We need a seal under the dome camera of a small survey boat. The camera's flat foot is 112 mm across and stands on a flat plastic deck. On the same axis the deck has a 25 mm hole for the camera's lead. Three M4 screws on an 80 mm circle come up through the deck into the foot. Each passes through a steel ring, 8 mm outside and 2 mm thick, which sets the gap between deck and foot. The rings must not fall out while the camera is being placed. Rain and spray come from outside, and the screw holes lead into the hull too. 200 a year.

The steel rings fix the gap at 2 mm, so the seal only has to be soft and thicker than that. Closed-cell sponge of 3 mm is squeezed by a third, however hard the screws are pulled. It also takes up unevenness in the deck, which a thin hard gasket would not.

I make it a full disc of 112 mm rather than a narrow ring. That leaves 12 mm of sponge outside each screw hole, so the screws are sealed as well as the lead. The middle hole is 26 mm, just clear of the deck's. The three ring holes are 7.75 mm, so the sponge grips the 8 mm rings and holds them during assembly. The laser cuts it from flat sheet without a die.

CAD program (FreeCAD, mm):

```python
"""Camera gasket."""

import FreeCAD as App
import Part
from FreeCAD import Vector

SPONGE = 3
CAMERA_BOLTS = 80


def ring(diameter, count, start=0):
    return [App.Rotation(Vector(0, 0, 1), start + k * 360 / count).multVec(Vector(diameter / 2, 0, 0)) for k in range(count)]


STOP_RING, RING_GRIP = {3: 6, 4: 8}, 0.25  # the stop rings' outside, by screw, and how tightly their gasket holds them

gasket = Part.makeCylinder(56, SPONGE)
holes = [Part.makeCylinder(13, SPONGE)]
for p in ring(CAMERA_BOLTS, 3):
    holes.append(Part.makeCylinder((STOP_RING[4] - RING_GRIP) / 2, SPONGE, p))
gasket = gasket.cut(holes)

result = gasket
Part.show(result)
```
